Two of these, one on each side, push up the dart launcher of a toy car as its lift shaft turns; 200,000 a year. Each joins a crank pin to a launcher pin, both 4.95 mm across, parallel and 39.4 mm apart, with 2.7 mm under the 7 mm screw heads that keep it on; it turns 84 degrees on the first pin and 15 on the second, dry. If a child holds the launcher, a clutch limits the push to 45 N, all of which may fall on one side, and at its closest the straight line between the pins passes 8.8 mm from the axis of an 8.3 mm hub.

Pushed from one end, a slim strut fails by buckling before anything else. A bar 5 mm wide and 2.4 mm thick in acetal has a second moment of 5.76 mm4 in its weak direction. Over 39.4 mm that gives a buckling load of about 99 N, twice the 45 N that can arise.

The thickness leaves 0.3 mm under the screw heads, so the link never binds. The bar can be straight: its edge passes the hub with about 2 mm to spare.

The eyes are bored 5.25 mm, a loose running fit on the pins, and acetal needs no grease there. Their outside is 8.4 mm. The ring beside each hole has 3.15 x 2.4 = 7.6 mm2 in all, so even a pull of 45 N would be only 6 MPa. Both ends and both faces are alike, so it can't be fitted the wrong way round, and a plain two-plate mould makes it.

CAD program (build123d, mm):

```python
"""Cannon link."""

import math
from build123d import *

EYE = 5.25
EYE_R = 4.4
SHAFT = (122, 46.5)
CRANK_R = 12
CRANK_ANGLE = 221
LINK_T = 2.4
GUN_STUD = (114, 78)


def polar(r, degrees, centre=(0, 0)):
    return centre[0] + r * math.cos(math.radians(degrees)), centre[1] + r * math.sin(math.radians(degrees))


CRANK_PIN = polar(CRANK_R, CRANK_ANGLE, SHAFT)

length = math.dist(CRANK_PIN, GUN_STUD)
with BuildPart() as link:
    with BuildSketch():
        with Locations((length / 2, 0)):
            Rectangle(length, 5)
        with Locations((0, 0), (length, 0)):
            Circle(EYE_R - 0.2)
            Circle(EYE / 2, mode=Mode.SUBTRACT)
    extrude(amount=LINK_T)

result = link.part
```
